Carries a servo's motor, sensor, board and gear pins. Datum: underside, case middle; y toward output, mm.
- Motor below at y −10: nose 6 × 0.8, M1.6 screws at x ±5.5. Its pinion (3.84 across) reaches 3.9 up and meshes with wheel A at y −1, radius 7.7, 2.65 to 3.65 up.
- Pin bushes, 4 × 1.8: from 0.8 up at y −1, from 5.55 up at y −10.
- A cup wheel, bore 8.2, turns round the rear bush from 4.1 to 7.5 up.
- Bearing 6 × 12 × 3 at y 10, inner ring from 4.1 up; 180 N radial. The output gear's hub, 14.2 across, turns round it from 4.1 up.
- Potentiometer below it: 10 square, collar 4.4 × 0.8, 3 mm shaft upward, screws at y 10 ± 6.9, ears 5.7 down.
- Board's top 17.3 down; 1.35 holes at (±6.6, 13.4).
- Cover skirt opening 18.5 × 38.6, 2 high; band's inner walls x ±8.7; 1.7 screws at (±7.5, ±17.55).
- Greased, warm. 10,000 a year.

Seats for five neighbours on three parallel axes, 10,000 times a year, point to one moulding. I use PA6-GF30 and keep every feature along the axes, so a two-plate mould makes it.

The floor is 1.4 mm. A hood with a 1.2 mm wall covers the motor pinion and carries the rear bush. It is open on the side where the pinion meets its wheel. The motor's pilot is 6.0 mm with no play, because it sets that mesh.

The bearing sits on a hollow spigot. 180 N at 1.5 mm above its shoulder gives about 14 MPa in a 6 mm tube with a 3.4 mm bore. Four crush ribs, 6.1 mm over their crests, hold the inner ring. The pedestal below is cut flat to clear the wheel.

Two legs reach down to the board, and their 1.2 mm pegs locate it for soldering. The gate lies in a notch 0.5 mm deep, so its stub can't touch the skirt.

The model, in CadQuery:

```python
"""Gear deck. z = 0 is the case's base; the brief's datum, the deck's underside, is at z = 21.5."""

import math
import cadquery as cq

LENGTH, WIDTH = 40.3, 20.2
BAND_Z1 = 21.5
DECK_TOP, SKIRT_T, SKIRT_PLAY = 23.5, 0.85, 0.05  # the top cover's skirt goes round the deck, and clamps it onto the band
DRAFT, FINE_DRAFT = 1.0, 0.6
BAND_WALL = 1.4
SCREW_X = 7.5
SCREW_Y = 17.55
SCREW_CLEAR_D = 1.9
SCREW_BOSS_R = 1.9
LIP_T, LIP_DOWN, LIP_L, LIP_Y = 0.9, 1.5, 8.0, 7.0  # lips that locate the deck in the band
BAND_PLAY = 0.15  # a side, between moulded lips and the extrusion
LEAD_IN, INSIDE_R = 0.3, 0.4
PINION_B, WHEEL_C = (0.4, 10, 0.4, 0.01), (0.4, 35, -0.4, 0.03)
PINION_C, OUTPUT_WHEEL = (0.5, 11, 0.4, 0.01), (0.5, 33, -0.4, 0.02)
OUTPUT_Y = 10.0
CENTRE_Y = OUTPUT_Y - PINION_C[0] * (PINION_C[1] + OUTPUT_WHEEL[1]) / 2
REAR_Y = CENTRE_Y - PINION_B[0] * (PINION_B[1] + WHEEL_C[1]) / 2  # rear pin, with the motor under it
PIN_D = 2.0
REAR_PIN_L = 10
REAR_PIN_Z = 26.3
BUSH_D, BUSH_L, BUSH_PRESS, BUSH_PROUD, BUSH_BOSS_D = 4.0, 1.8, 0.1, 0.2, 6.4  # the press is over the knurl
DECK_BUSH_Z = 22.3
POST_BUSH_Z = 27.05
LOWER_BEARING, LOWER_BEARING_Z = (6, 12, 3), 25.6  # open MR126; 295 N static, 180 N at stall on a 20 mm horn
SEAT_PLAY, CRUSH, CRUSH_R, CRUSH_RIBS = 0.02, 0.1, 0.5, 4  # the bearing's inner ring is pressed onto ribs in the nylon
DECK_FLOOR_Z, DECK_RIM = 22.9, 2.1
GATE_NOTCH_W, GATE_NOTCH_DEPTH = 4.0, 0.5  # keeps the gate's stub off the cover's skirt
HOOD_D, HOOD_BORE, HOOD_CEILING, HOOD_Z, HOOD_MOUTH = 7.4, 5.0, 25.6, 26.9, 1.0
SPIGOT_FOOT_D, SPIGOT_BORE, SPIGOT_L = 7.2, 3.4, 2.9
PEDESTAL_D, PEDESTAL_Z, PEDESTAL_FLAT, BRACE_T, BRACE_REACH, KEEL_W, KEEL_Z = 8.0, 25.25, 3.05, 2.0, 8.5, 4.6, 23.8
SMALL_CLEAR_D = 1.8
POT_PILOT_D = 1.35
POT_PILOT_L = 5.9
LEG_X = 6.6
LEG_Y = 13.4
LEG_D = 2.4
PEG_D = 1.2
PEG_L = 2.2
MOTOR_NOSE_D = 6.0
MOTOR_NOSE_H = 0.8
PILOT_PLAY = 0.1
MOTOR_SCREW_PITCH = 11
POT_W = 10.0
POT_H = 6.5
POT_COLLAR_D = 4.4
POT_COLLAR_H = 0.8
POT_SCREW_PITCH = 13.8
POT_EAR_T = 0.8
POT_BOSS_D = 3.4
BOARD_Z = 3.2
BOARD_T = 1.0
BOARD_TOP = BOARD_Z + BOARD_T
POT_Z = BAND_Z1 - POT_H
LIP_INSET = BAND_WALL + BAND_PLAY
DECK_END = LENGTH / 2 - SKIRT_T - SKIRT_PLAY
SCREWS = [(sx * SCREW_X, sy * SCREW_Y) for sy in (-1, 1) for sx in (-1, 1)]
MOTOR_SCREWS = [(side * MOTOR_SCREW_PITCH / 2, REAR_Y) for side in (-1, 1)]
POT_SCREWS = [(0, OUTPUT_Y + side * POT_SCREW_PITCH / 2) for side in (-1, 1)]
LEGS = [(side * LEG_X, LEG_Y) for side in (-1, 1)]


def level(z, y=0):
    return cq.Workplane("XY", origin=(0, y, z))


def drafted(x, y, z, d, height, draft):
    """A round boss or bore of diameter d at z, narrowing upward or (height < 0) downward."""
    end_r = d / 2 - abs(height) * math.tan(math.radians(draft))
    way = cq.Vector(0, 0, math.copysign(1, height))
    return cq.Workplane(obj=cq.Solid.makeCone(d / 2, end_r, abs(height), cq.Vector(x, y, z), way))


def corner_blocks(z, height, radius):
    """The four corners of the case, out to a radius round each screw."""
    reach = 5
    centres = [(x + math.copysign(reach - radius, x), y + math.copysign(reach - radius, y)) for x, y in SCREWS]
    return level(z).pushPoints(centres).rect(2 * reach, 2 * reach).extrude(height).edges("|Z").fillet(radius)


def room(z, height, wall, boss_r):
    """The inside of a case section between its walls and screw bosses."""
    inside = level(z).rect(WIDTH - 2 * wall, LENGTH - 2 * wall).extrude(height)
    return (
        inside.cut(corner_blocks(z, height, boss_r))
        .edges("|Z")
        .filter(lambda e: abs(e.Center().x) > WIDTH / 2 - wall - 0.01 or abs(e.Center().y) > LENGTH / 2 - wall - 0.01)
        .fillet(INSIDE_R)
    )


def mouth(x, y, z, d, way):
    """What the lead-in takes off a bore of diameter d that runs from z up (way 1) or down (-1)."""
    cone = cq.Solid.makeCone(d / 2 + LEAD_IN, d / 2 - LEAD_IN, 2 * LEAD_IN, cq.Vector(x, y, z), cq.Vector(0, 0, way))
    return cq.Workplane(obj=cone)


def hood_hollow():
    """The motor pinion's room under the hood, open toward wheel A."""
    height = HOOD_CEILING - BAND_Z1
    r = HOOD_D / 2 + 0.15
    half_chord = math.sqrt(r**2 - HOOD_MOUTH**2)
    hollow = (
        level(BAND_Z1, REAR_Y)
        .moveTo(half_chord, HOOD_MOUTH)
        .threePointArc((0, r), (-half_chord, HOOD_MOUTH))
        .close()
        .extrude(height, taper=DRAFT)
    )
    return hollow.union(drafted(0, REAR_Y, BAND_Z1, HOOD_BORE, height, DRAFT))


def make_gear_deck():
    """Carries motor, potentiometer, board, pins and lower bearing, inside the top cover's skirt."""
    spigot_top = LOWER_BEARING_Z + SPIGOT_L
    inset = SKIRT_T + SKIRT_PLAY
    deck = (
        level(BAND_Z1)
        .rect(WIDTH - 2 * inset, LENGTH - 2 * inset)
        .extrude(DECK_TOP - BAND_Z1)
        .edges("|Z")
        .fillet(INSIDE_R)
    )
    deck = deck.cut(room(DECK_FLOOR_Z, DECK_TOP - DECK_FLOOR_Z, DECK_RIM, SCREW_BOSS_R))
    # The gate lies in a notch of the edge that locates the cover
    deck = deck.cut(
        level(BAND_Z1, DECK_END)
        .rect(GATE_NOTCH_W, 2 * GATE_NOTCH_DEPTH)
        .extrude(DECK_TOP - BAND_Z1)
        .edges("|Z")
        .fillet(INSIDE_R)
    )
    # Lips that locate the band, and the potentiometer's slot
    deck = deck.union(
        level(BAND_Z1, LIP_Y)
        .rarray(WIDTH - 2 * LIP_INSET - LIP_T, 1, 2, 1)
        .rect(LIP_T, LIP_L)
        .extrude(-LIP_DOWN)
    )
    deck = deck.union(
        level(BAND_Z1, OUTPUT_Y)
        .rarray(POT_W + 2 * PILOT_PLAY + LIP_T, 1, 2, 1)
        .rect(LIP_T, POT_W - 2)
        .extrude(-LIP_DOWN)
    )
    deck = deck.faces("<Z").edges().chamfer(LEAD_IN)
    for x, y in POT_SCREWS:
        deck = deck.union(drafted(x, y, BAND_Z1, POT_BOSS_D, POT_EAR_T - POT_H, FINE_DRAFT))
    # Legs on which the board stands while it is soldered; their pegs enter it before the motor's pins do
    for x, y in LEGS:
        deck = deck.union(drafted(x, y, BAND_Z1, LEG_D, BOARD_TOP - BAND_Z1, FINE_DRAFT))
    deck = deck.union(level(BOARD_TOP).pushPoints(LEGS).circle(PEG_D / 2).extrude(-PEG_L))
    deck = deck.faces("<Z").edges().chamfer(LEAD_IN)
    # Pedestal of the output with the lower bearing's shoulder, flattened toward wheel A and braced to three sides
    plan = (
        cq.Sketch()
        .circle(PEDESTAL_D / 2)
        .rect(2 * BRACE_REACH, BRACE_T)
        .push([(0, BRACE_REACH / 2)])
        .rect(BRACE_T, BRACE_REACH)
        .reset()
        .clean()
    )
    pedestal = level(DECK_FLOOR_Z, OUTPUT_Y).placeSketch(plan).extrude(PEDESTAL_Z - DECK_FLOOR_Z, taper=FINE_DRAFT)
    pedestal = pedestal.union(
        level(PEDESTAL_Z, OUTPUT_Y).circle(SPIGOT_FOOT_D / 2).extrude(LOWER_BEARING_Z - PEDESTAL_Z)
    )
    pedestal = pedestal.cut(
        level(DECK_FLOOR_Z - 1, OUTPUT_Y - PEDESTAL_FLAT - PEDESTAL_D / 2)
        .rect(2 * BRACE_REACH, PEDESTAL_D)
        .extrude(LOWER_BEARING_Z - DECK_FLOOR_Z + 2)
    )
    deck = deck.union(pedestal)
    deck = deck.union(
        level(DECK_FLOOR_Z, (CENTRE_Y + OUTPUT_Y) / 2)
        .rect(KEEL_W, OUTPUT_Y - CENTRE_Y)
        .extrude(KEEL_Z - DECK_FLOOR_Z)
    )
    # Spigot for the lower bearing
    spigot = level(LOWER_BEARING_Z, OUTPUT_Y).circle((LOWER_BEARING[0] - SEAT_PLAY) / 2).extrude(SPIGOT_L - LEAD_IN)
    spigot = spigot.union(
        level(LOWER_BEARING_Z, OUTPUT_Y)
        .polarArray((LOWER_BEARING[0] + CRUSH) / 2 - CRUSH_R, 0, 360, CRUSH_RIBS)
        .circle(CRUSH_R)
        .extrude(SPIGOT_L - LEAD_IN)
    )
    tip = cq.Solid.makeCone(
        (LOWER_BEARING[0] - SEAT_PLAY) / 2,
        LOWER_BEARING[0] / 2 - LEAD_IN,
        LEAD_IN,
        cq.Vector(0, OUTPUT_Y, spigot_top - LEAD_IN),
    )
    deck = deck.union(spigot.union(cq.Workplane(obj=tip)))
    # Hood over the motor pinion
    deck = deck.union(drafted(0, REAR_Y, DECK_FLOOR_Z, HOOD_D, HOOD_Z - DECK_FLOOR_Z, DRAFT))
    # Bosses for the bushes of the centre pin and, on the hood, the rear pin
    for y, foot, seat in ((CENTRE_Y, DECK_FLOOR_Z, DECK_BUSH_Z), (REAR_Y, HOOD_Z, POST_BUSH_Z)):
        top = seat + BUSH_L - BUSH_PROUD
        deck = deck.union(level(foot, y).circle(BUSH_BOSS_D / 2).extrude(top - foot))
        deck = deck.cut(level(seat, y).circle((BUSH_D - BUSH_PRESS) / 2).extrude(top - seat))
        deck = deck.cut(mouth(0, y, top, BUSH_D - BUSH_PRESS, -1))
    deck = deck.cut(level(REAR_PIN_Z, REAR_Y).circle(PIN_D / 2 + LEAD_IN).extrude(REAR_PIN_L))
    deck = deck.cut(hood_hollow())
    # Pilots for motor and potentiometer, and the screw holes; the motor's is open toward wheel A and sets that mesh, so it has no play
    for y, d, high in ((REAR_Y, MOTOR_NOSE_D, MOTOR_NOSE_H), (OUTPUT_Y, POT_COLLAR_D + 2 * PILOT_PLAY, POT_COLLAR_H)):
        deck = deck.cut(level(BAND_Z1, y).circle(d / 2).extrude(high + PILOT_PLAY))
        deck = deck.cut(mouth(0, y, BAND_Z1, d, 1))
    deck = deck.cut(drafted(0, OUTPUT_Y, BAND_Z1, SPIGOT_BORE, spigot_top - BAND_Z1, FINE_DRAFT))
    deck = deck.cut(level(BAND_Z1).pushPoints(SCREWS).circle(SCREW_CLEAR_D / 2).extrude(DECK_TOP - BAND_Z1))
    deck = deck.cut(level(BAND_Z1).pushPoints(MOTOR_SCREWS).circle(SMALL_CLEAR_D / 2).extrude(DECK_FLOOR_Z - BAND_Z1))
    deck = deck.cut(level(POT_Z + POT_EAR_T).pushPoints(POT_SCREWS).circle(POT_PILOT_D / 2).extrude(POT_PILOT_L))
    for x, y in POT_SCREWS:
        deck = deck.cut(mouth(x, y, POT_Z + POT_EAR_T, POT_PILOT_D, 1))
    return deck


result = make_gear_deck()
```
